A strip of LEDs across the end of a robot shows its state, and we don't want to see single dots. Design the cover in front of it. It should go in without screws and come out when the part above is lifted off.

Heights are from the top of the shelf that it stands on, widths from the middle.
- Shelf: 2 mm thick, with two slots of 21 x 2.4 mm centred at ±110.
- Part above: underside at 67 mm, 3 mm thick, with slots of 26 x 3 mm over the same places.
- Neighbouring covers at both sides end at ±202.
- The LEDs stand 6.5 mm behind the outer face, 25 mm apart along the strip.

It gets wiped, and now and then kicked. 600 a year.

A flat sheet with tabs does it, but needs a strip with closer LEDs behind it. Opal polycarbonate, 2 mm thick, spreads the light and stands a kick that would crack acrylic. It also leaves 4.5 mm in front of the LEDs.

That is too little for LEDs 25 mm apart. Midway between two of them the sheet gets 2 x (4.5² / (4.5² + 12.5²))², or about 3%, of the direct light that it gets in front of one, so single dots show. The strip's designer is therefore asked for one of the same power whose LEDs of each colour are at most 4.5 mm apart, no nearer to the sheet than these. Counting three LEDs to each side, and taking the light straight in front of a single LED as 1, the sheet then gets 2 x (0.64 + 0.095 + 0.019) = 1.51 midway and 1 + 2 x (0.25 + 0.04 + 0.01) = 1.60 in front of an LED. That is about 94%, and the opal sheet blurs the small difference that remains.

The sheet is 402.8 mm wide, so a 0.6 mm seam remains at each neighbour. It is 66.7 mm high, 0.3 mm less than the space, so that the part above never rests on it.

Two tabs, 20 mm wide, stand at ±110 on both long edges. The lower ones go 2 mm down and end flush with the shelf's underside. The upper ones reach 69.5 mm, which is 2.5 mm into the slots above and 0.5 mm short of their top. The sheet is thus held at top and bottom once the upper part is on.

With one thickness and no bends, it is cut in one stroke on a steel-rule die.

The part in OpenSCAD (millimetres):

```openscad
// End diffuser.

$fn = 96;

SHELF_Z = 223;
SHELF_T = 2;
BAND_Z = 292;
WAIST_Z = SHELF_Z + SHELF_T;
WAIST_H = BAND_Z - WAIST_Z;
SEAM_GAP = 0.6;
BAND_T = 3;
DIFFUSER_T = 2;
DIFFUSER_SEAM = 202;
DIFFUSER_TAB = 20;
DIFFUSER_TAB_X = [-110, 110];

// A rectangle between limits.
module box(x0, x1, y0, y1) {
    translate([x0, y0])
        square([x1 - x0, y1 - y0]);
}

linear_extrude(DIFFUSER_T) {
    box(SEAM_GAP - DIFFUSER_SEAM, DIFFUSER_SEAM - SEAM_GAP, 0, WAIST_H - 0.3);
    for (x = DIFFUSER_TAB_X)
        box(x - DIFFUSER_TAB / 2, x + DIFFUSER_TAB / 2, -SHELF_T, WAIST_H + BAND_T - 0.5);
}
```
